- Plinth strip along the foot of each side of a sheet-steel electrical case that stands on the floor, where shoes knock against it.
- Datum: the bottom edge of the case's side panel, at mid-length, on its outer face.
- The side panel is flat, 355 mm long and powder coated.
- Two M4 pan-head screws stand on it, 13 mm up and 167 mm either side of the middle. Heads are up to 8 mm across and 3.1 high. They must come out for service with the strip in place.
- The lowest air vents start 84 mm up, and must stay open.
- No load but knocks.
- 600 a year.

A strip of one section all along is a job for a trim profile, sawn to length. Black PVC takes scuffs without showing bare metal, and glues to the coated panel.

The strip is 355.2 mm long, like the panel. At 76 mm high it ends 8 mm below the vents. It is 5 mm thick, which is more than the screw heads stand out, so shoes meet plastic and not screws. Over the top 14 mm it slopes back to 1.5 mm.

Two 9 mm holes are drilled where the screws are. They leave at least 0.5 mm round each head, enough for a screwdriver to take the screws out while the strip stays glued on.

The model, in CadQuery:

```python
"""Case skirt. It is modelled lying down: its length runs along z, its height along y, and x points out from the panel."""

import cadquery as cq

CASE_D = 360
SHEET = 1.2
SHEET_R = 1.2
TRAY_L = CASE_D - 2 * (SHEET + SHEET_R)
CASE_SCREW_IN = 13
SKIRT_T, SKIRT_H, SKIRT_BEVEL, SKIRT_HOLE = 5, 76, 14, 9  # the plinth strip on each side; its holes clear the screws' heads

SKIRT = [(0, 0), (SKIRT_T, 0), (SKIRT_T, SKIRT_H - SKIRT_BEVEL), (1.5, SKIRT_H), (0, SKIRT_H)]
SKIRT_HOLES = [(CASE_SCREW_IN, s * (CASE_D / 2 - CASE_SCREW_IN)) for s in (-1, 1)]

skirt = (
    cq.Workplane("XY")
    .polyline(SKIRT)
    .close()
    .extrude(TRAY_L / 2, both=True)
    .edges("|Z")
    .edges(">X")
    .edges("<Y")
    .fillet(1)
)
holes = cq.Workplane("YZ").pushPoints(SKIRT_HOLES).circle(SKIRT_HOLE / 2).extrude(SKIRT_T)

result = skirt.cut(holes)
```
